A belt drive lies in a long open case on the side of a robot's forearm. It needs a closure that a fitter can remove to tension or change the belt.

- Case rim: flat, machined aluminium, 14 mm wide. Its outer edge runs round two arcs of 102 and 90 mm radius, 477 mm apart, joined by straight sides.
- A paper gasket, 0.5 mm thick, lies on the rim and must be pressed evenly.
- Inside, the end of a turning shaft comes within 1.5 mm of the rim's plane.
- The belt bends the robot's wrist, which carries up to 220 kg. The only brake is in the motor, so it holds the wrist through the belt.
- The closure carries no load, but its weight rides on the moving arm.
- Spatter, dust and splashes outside; the belt must stay dry.
- Quantity: 300 a year.

With a shaft turning 1.5 mm below the rim, the cover can't be dished inward, and pressed ribs would gain little. It is a plain flat plate, laser-cut from 3 mm 5052 aluminium and powder coated. It measures about 667 by 202 mm and weighs 1 kg; steel of that thickness would weigh 2.8, and the arm would carry it in every move.

Paper hardly gives, so the pressure must come from closely spaced screws. There are 22 M5, at most 75 mm apart: five round each end and six along each side. They sit 7.5 mm in from the case's edge, near the middle of the 14 mm rim, so gasket remains on both sides of every hole.

The outline stays 1 mm inside the case's edge all round, so the cover doesn't overhang where the two differ a little.

With the belt slack or off, the brake no longer holds the wrist, which can swing down with its tool. The fitter has to take this cover off first, so its outer face carries the warning: "Wrist can drop. Prop it before loosening the belt." The label is etched aluminium, 120 by 60 mm and 0.5 mm thick, glued to the middle of the cover after coating. Spatter would burn a plastic one, and rivets would need holes over the belt.

CAD program (build123d, mm):

```python
"""Belt cover. The origin lies on the axis of the case's 102 mm arc, 211 mm inside the rim's plane; the outer face looks to -Y."""

import math
from typing import NamedTuple
from build123d import *

CEILING = 2171  # from the mounting face to the lowest corner
SHOULDER_OUT, SHOULDER_DROP = 305, 630  # axis 1 to axis 2
ARM_LENGTH, ARM_LEAN = 1170, 15  # axis 2 to axis 3, and its lean to the rear
ELBOW_DROP = 200  # axis 3 to axis 4
FOREARM_LENGTH = 1100  # axis 3 to the wrist centre
PITCH = {3: 0.5, 4: 0.7, 5: 0.8, 6: 1, 8: 1.25, 10: 1.5, 12: 1.75, 16: 2, 20: 2.5}
CLEARANCE = {3: 3.4, 4: 4.5, 5: 5.5, 6: 6.6, 8: 9, 10: 11, 12: 13.5, 16: 17.5, 20: 22}
COUNTERBORE = {5: 10, 6: 11, 8: 15, 10: 18, 12: 20, 16: 26}
SPOT_FACE, SPOT_RUN_OUT = 2, 4  # depth of a screw's seat in a cast face, and how far above that face it is cleared
GASKET = 0.5
X, Y, Z = Vector(1, 0, 0), Vector(0, 1, 0), Vector(0, 0, 1)


def sin(angle):
    return math.sin(math.radians(angle))


def cos(angle):
    return math.cos(math.radians(angle))


def polar(radius, angle, centre=(0, 0)):
    return centre[0] + radius * cos(angle), centre[1] + radius * sin(angle)


def facing(way, *origin, x_dir=None):
    """A place whose z points along way."""
    return Location(Plane(origin, x_dir or (Y if abs(way.X) > 0.9 else X), way))


def point(frame, *xyz):
    return (frame * Pos(*xyz)).position


BASE = Pos(0, 0, CEILING)  # base and turret are both drawn from the middle of the mounting face
SHOULDER = BASE * Pos(-SHOULDER_OUT, 0, -SHOULDER_DROP)
ARM = SHOULDER * facing(Y, 0, 0, 0, x_dir=Vector(sin(ARM_LEAN), 0, -cos(ARM_LEAN)))  # x along the arm, y forward, z along axis 2
ELBOW = Pos(point(ARM, ARM_LENGTH, 0, 0))
WRIST = ELBOW * Pos(-FOREARM_LENGTH, 0, -ELBOW_DROP)  # forearm and wrist body are both drawn from the wrist centre


def outline(corners):
    """A face in XY from corners (u, v) or (u, v, radius); a negative radius is the leg of a chamfer."""
    spots, stops, edges = [Vector(c[0], c[1]) for c in corners], [], []
    for k, corner in enumerate(corners):
        at = spots[k]
        back, on = (spots[k - 1] - at).normalized(), (spots[(k + 1) % len(spots)] - at).normalized()
        radius, half = corner[2] if len(corner) > 2 else 0, math.radians(back.get_angle(on)) / 2
        leg = radius / math.tan(half) if radius > 0 else -radius
        crown = [at + (back + on).normalized() * (radius / math.sin(half) - radius)] if radius > 0 else []
        stops.append((at + back * leg, *crown, at + on * leg) if radius else (at,))
    for k, stop in enumerate(stops):
        if len(stop) > 1:
            edges.append(Edge.make_three_point_arc(*stop) if len(stop) == 3 else Edge.make_line(*stop))
        if (stop[-1] - stops[(k + 1) % len(stops)][0]).length > 1e-6:
            edges.append(Edge.make_line(stop[-1], stops[(k + 1) % len(stops)][0]))
    return Face(Wire(edges))


def oval(a, radius_a, b, radius_b):
    """Corners of the outline round two circles."""
    along = math.degrees(math.atan2(b[1] - a[1], b[0] - a[0]))
    wrap = math.degrees(math.acos((radius_a - radius_b) / math.dist(a, b)))
    ends = ((b, radius_b, along, wrap / 2), (a, radius_a, along + 180, 90 - wrap / 2))
    return [(*polar(r / cos(half), way + side * half, centre), r) for centre, r, way, half in ends for side in (-1, 1)]


def prism(axis, corners, start, end, edge=0):
    """An outline drawn out along "x" (corners are y, z), "y" (x, z) or "z" (x, y); edge rounds both its rims."""
    plane, way = {"x": (Plane.YZ, X), "y": (Plane.XZ, Y), "z": (Plane.XY, Z)}[axis]
    solid = Solid.extrude(outline(corners).moved(Pos(way * start) * Location(plane)), way * (end - start))
    rims = [e for e in solid.edges() if abs((e.position_at(0) - e.position_at(1)).dot(way)) < 1e-6]
    return solid.fillet(edge, rims) if edge else solid


def pocket(axis, corners, start, end, edge=0, at=Location()):
    add(prism(axis, corners, start, end, edge).moved(at), mode=Mode.SUBTRACT)


def rod(d, start, end, at=Location()):
    return Solid.make_cylinder(d / 2, abs(end - start)).moved(at * Pos(0, 0, min(start, end)))


class Hole(NamedTuple):
    """A hole that goes down the z of its place. kind: drill, flat (a flat floor), ream or tap."""
    place: Location
    d: float
    depth: float
    kind: str = "drill"
    through: bool = True
    pitch: float = 0


class Screws(NamedTuple):
    """A set of screws: the places under their heads, and how much they clamp, with the washer's thickness if they have one."""
    d: int
    length: int
    grip: float
    places: list
    washer: float = 0

    @property
    def name(self):
        return f"Screw M{self.d}x{self.length}"

    def at(self, frame):
        return self._replace(places=[frame * p for p in self.places])

    def clear(self):
        return [Hole(p, CLEARANCE[self.d], self.grip) for p in self.places]

    def sunk(self, depth, d=0):
        return [Hole(p * Pos(0, 0, depth), d or COUNTERBORE[self.d], depth, "flat", False) for p in self.places] + self.clear()

    def spotted(self, d):
        depth = SPOT_FACE + SPOT_RUN_OUT
        return [Hole(p * Pos(0, 0, depth - self.washer), d, depth, "flat", False) for p in self.places] + self.clear()

    def tapped(self, through=0):
        depth = through or math.ceil(self.length - self.grip + 3.5 * PITCH[self.d])
        return [Hole(p * Pos(0, 0, -self.grip), self.d, depth, "tap", bool(through), PITCH[self.d]) for p in self.places]


def within(frame, features):
    """Holes or seats as a piece that stands at frame sees them."""
    return [f._replace(place=frame.inverse() * f.place) for f in features]


def drill(holes):
    for kind in ("flat", "drill", "tap", "ream"):
        if cutters := [rod(h.d, -h.depth - 0.2 * h.through, 0.2, h.place) for h in holes if h.kind == kind]:
            add(cutters, mode=Mode.SUBTRACT)


class Sheet(NamedTuple):
    """Bent sheet, given by the sharp corners (x, y, z[, radius]) of its outer faces. The first face looks outward;
    each further one begins with the edge on which it hangs from an earlier one."""
    thickness: float
    outward: Vector
    faces: list
    holes: list = ()
    windows: list = ()  # in the first face: a place on it, and corners


class Panel(NamedTuple):
    """A flat of a bent sheet, and the bend that leads to it."""
    corners: list
    normal: Vector
    parent: int = -1
    start: Vector = None
    axis: Vector = None
    angle: float = 0


def panels(sheet):
    """The flats of a sheet, cut back to where their bends of one thickness's radius begin."""
    def cut_back(corners, at, inward):
        kept = []
        for (a, radius), (b, _) in zip(corners, corners[1:] + corners[:1]):
            depth_a, depth_b = (a - at).dot(inward), (b - at).dot(inward)
            kept += [(a, radius)] * (depth_a > 0) + ([(a + (b - a) * (depth_a / (depth_a - depth_b)), 0)] if depth_a * depth_b < 0 else [])
        return kept

    faces = [[(Vector(*c[:3]), c[3] if len(c) > 3 else 0) for c in face] for face in sheet.faces]
    middles = [sum((c for c, _ in face), Vector()) / len(face) for face in faces]
    out = [Panel(faces[0], sheet.outward)]
    for face, middle in zip(faces[1:], middles[1:]):
        a, b = face[0][0], face[1][0]
        k = next(i for i, p in enumerate(out) if max(abs((c - middles[i]).dot(p.normal)) for c in (a, b)) < 0.01)
        edge, normal = (b - a).normalized(), out[k].normal
        away, onward = ((v - edge * v.dot(edge)).normalized() for v in (a - middles[k], middle - a))
        angle = math.degrees(math.atan2(-onward.dot(normal), onward.dot(away)))
        setback = sheet.thickness * (2 if angle > 0 else 1) * math.tan(math.radians(abs(angle)) / 2)
        out[k] = out[k]._replace(corners=cut_back(out[k].corners, a - away * setback, -away))
        out.append(Panel(cut_back(face, a + onward * setback, onward), normal * cos(angle) + away * sin(angle), k, a - away * setback, normal.cross(away), angle))
    return out


def bend_span(flats, panel):
    """The two ends of the line on its parent at which a panel's bend begins."""
    spans = []
    for flat in (flats[panel.parent], panel):
        off = [(c - panel.start).cross(panel.axis).length for c, _ in flat.corners]
        spans.append([(c - panel.start).dot(panel.axis) for (c, _), o in zip(flat.corners, off) if o < min(off) + 0.01])
    return panel.start + panel.axis * max(map(min, spans)), panel.start + panel.axis * min(map(max, spans))


def fold(sheet):
    flats, t = panels(sheet), sheet.thickness
    for panel in flats:
        plane = Plane(panel.corners[0][0], z_dir=panel.normal)
        face = outline([(*tuple(plane.to_local_coords(c))[:2], radius) for c, radius in panel.corners])
        if panel.parent >= 0:
            (a, b), normal = bend_span(flats, panel), flats[panel.parent].normal
            pivot = Axis(a - normal * 2 * t, panel.axis) if panel.angle > 0 else Axis(a + normal * t, -panel.axis)
            add(Solid.revolve(Face(Wire.make_polygon([a, b, b - normal * t, a - normal * t])), abs(panel.angle), pivot))
        add(Solid.extrude(face.moved(Location(plane)), panel.normal * -t))
    drill(sheet.holes)
    for place, corners in sheet.windows:
        pocket("z", corners, -t - 1, 1, at=place)


def flat(axis, level, corners):
    """Corners of a sheet's face that lies square to an axis."""
    k = "xyz".index(axis)
    return [(*c[:k], level, *c[k:]) for c in corners]


def lid_screws(way, level_, spots, grip, d=6, length=12):
    """Screws whose heads lie on a face square to an axis."""
    k = [abs(v) for v in way].index(1)
    return Screws(d, length, grip, [facing(way, *s[:k], level_, *s[k:]) for s in spots])


BELT_END = (477, 15)
BELT_CASE = (102, 90)
BELT_FACE = -211
BELT_WAY = math.degrees(math.atan2(BELT_END[1], BELT_END[0]))
COVER_RIM, COVER_FACE, COVER_EDGE = oval((0, 0), BELT_CASE[0] - 1, BELT_END, BELT_CASE[1] - 1), BELT_FACE - GASKET - 3, 7.5  # from the case's side to a screw
COVER_SPOTS = [*(polar(BELT_CASE[0] - COVER_EDGE, BELT_WAY + a) for a in range(90, 271, 45)), *(polar(BELT_CASE[1] - COVER_EDGE, BELT_WAY + a, BELT_END) for a in range(-90, 91, 45)),
               *(polar(side * (BELT_CASE[0] - COVER_EDGE + (BELT_CASE[1] - BELT_CASE[0]) * k / 7), BELT_WAY + 90, (BELT_END[0] * k / 7, BELT_END[1] * k / 7)) for side in (-1, 1) for k in range(1, 7))]
COVER_SCREWS = lid_screws(-Y, COVER_FACE, COVER_SPOTS, 3 + GASKET, 5, 12).at(WRIST)
# After coating, a warning label of etched aluminium, 120 x 60 x 0.5, is glued to the middle of the outer face; it isn't drawn
BELT_COVER = Sheet(3, -Y, [flat("y", COVER_FACE, COVER_RIM)], within(WRIST, COVER_SCREWS._replace(grip=3).clear()))
sheet = BELT_COVER

with BuildPart() as piece:
    fold(sheet)

result = piece.part
```
